- What it does: gives a 55 kg walking robot its grip on smooth indoor floors and softens each footfall.
- Neighbour: the flat underside of a metal foot plate, 235 mm long. With the ankle as datum, the plate runs from 150 mm in front to 85 mm behind.
- Plate width: 94 mm at the toe, 96 mm at 70 mm in front of the ankle, 76 mm at the heel. Corner radii are 24 mm at the toe and 26 mm at the heel; a 200 mm radius eases the widest point.
- The plate's screws are countersunk flush.
- Load: the whole robot with 6 kg in its hands on one foot, about 600 N, at times on the toe edge alone.
- Left and right plates are alike. 200 soles a year.

Grip and some give call for rubber, and natural rubber suits dry indoor floors. The part is a plain 5 mm sheet, laser cut to the plate's outline, so the full plate area supports the robot and nothing sticks out to catch. At 200 a year a sheet cut needs no mould.

With the whole foot down, the pressure is only 600 N / 20,400 mm² = 0.03 MPa. The toe edge sees much more, which is why the rubber runs right out to it. A thicker layer would soften the step further, but the foot would also rock more under the ankle's corrections.

Both faces are flat. The upper one gives the adhesive the plate's full area, and since the screws are flush it needs no holes or pockets. The outline is symmetrical, so one piece serves both feet.

The model, in CadQuery:

```python
"""Foot sole."""

import math
import cadquery as cq


def both_sides(*half):
    """Corners or circles of the +x half, then their mirror images."""
    return (*half, *((-c[0], *c[1:]) for c in reversed(half) if c[0]))


SOLE_T = 5
FOOT_PLAN = ((47, -150, 24), (48, -70, 200), (38, 85, 26))


def outline(*corners):
    """A polygon of corners (x, y, radius)."""
    points = [cq.Vector(x, y) for x, y, _ in corners]
    wire = cq.Workplane("XY")
    for k, (p, (_, _, r)) in enumerate(zip(points, corners)):
        a = (points[k - 1] - p).normalized()
        b = (points[(k + 1) % len(points)] - p).normalized()
        half = a.getAngle(b) / 2
        start = p + a * (r / math.tan(half))
        middle = p + (a + b).normalized() * (r / math.sin(half) - r)
        end = p + b * (r / math.tan(half))
        wire = wire.lineTo(start.x, start.y) if k else wire.moveTo(start.x, start.y)
        wire = wire.threePointArc((middle.x, middle.y), (end.x, end.y))
    return wire.close()


sole = outline(*both_sides(*FOOT_PLAN)).extrude(SOLE_T)

result = sole
```
